A PVC mast, 65 mm across, carries disinfectant fog up from a basin and must come out by hand so that the tank round it, with a 67.6 mm passage, can be lifted off. The basin's lid offers a socket, 65.1 to 65.3 mm wide and 11 mm deep, with an M56 x 2 female thread 18 mm long below its floor; from that floor as zero, the mast's end stands at 11 mm and is bored to 60.5 mm for 32 mm upward. The joint between them must seal fog and returning condensate, pass 26 m³/h of air, and hold against a 50 N knock 630 mm above the floor of the socket, for 1,000 robots a year.

PVC can be cemented to the mast and withstands the disinfectant. The foot is round throughout, so it is turned from hollow rod.

A spigot of 60.3 mm, 30 mm long, is cemented into the mast's bore. Below it a flange, 64.9 mm across and 11 mm high, fills the socket, carries the mast's end and passes the tank. It seats on the socket's floor, so the thread pulls the joint tight and the flange takes the leverage.

The seal is an O-ring of 3 mm cord in a groove with a 60.5 mm root. The socket squeezes it radially by 21 %, whatever the thread's tightness, so hand force is enough.

The weakest section is the relief above the thread, 53 mm outside and 48 mm inside: 50 N × 632 mm makes 6.6 MPa. The 48 mm bore passes the air at 4 m/s and opens to 56 mm at the top, so that condensate runs in.

CAD program (CadQuery, mm):

```python
"""Mast foot. Cemented into the mast. It screws into the lid until its flange seats; its O-ring is greased, so a hand turns it with about 1.5 N m."""

import cadquery as cq

LEAD_IN = 0.5
FOOT_THREAD = 56
FOOT_L = 18
FOOT_RELIEF = (53, 4)
FOOT_FLANGE = (64.9, 11)
FOOT_GROOVE = (60.5, 2.5)
MAST_BORE = 60.5
SPIGOT_L = 30
FOOT_SPIGOT, FOOT_BORE, FOOT_FUNNEL, FOOT_CHAMFER = (MAST_BORE - 0.2, FOOT_FLANGE[1] + SPIGOT_L), 48, (56, 8), 1.3


def half_section(*points):
    """A closed outline of (r, z) corners, to be turned about z."""
    return cq.Workplane("XZ").polyline(points).close()


def ring_section(inner, outer, low, high):
    return half_section((inner, low), (outer, low), (outer, high), (inner, high))


thread, bore, (spigot, top), (relief, wide), (funnel, deep) = FOOT_THREAD / 2, FOOT_BORE / 2, FOOT_SPIGOT, FOOT_RELIEF, FOOT_FUNNEL
(flange, high), (root, land) = FOOT_FLANGE, FOOT_GROOVE
foot = half_section(
    (bore, -FOOT_L), (thread - FOOT_CHAMFER, -FOOT_L), (thread, FOOT_CHAMFER - FOOT_L), (thread, -wide),
    (relief / 2, -wide), (relief / 2, 0), (flange / 2, 0), (flange / 2, high),
    (spigot / 2, high), (spigot / 2, top - LEAD_IN), (spigot / 2 - LEAD_IN, top), (funnel / 2, top), (bore, top - deep),
).revolve(360, (0, 0), (0, 1))
foot = foot.cut(ring_section(root / 2, flange / 2, land, land + wide).revolve(360, (0, 0), (0, 1)))

result = foot
```
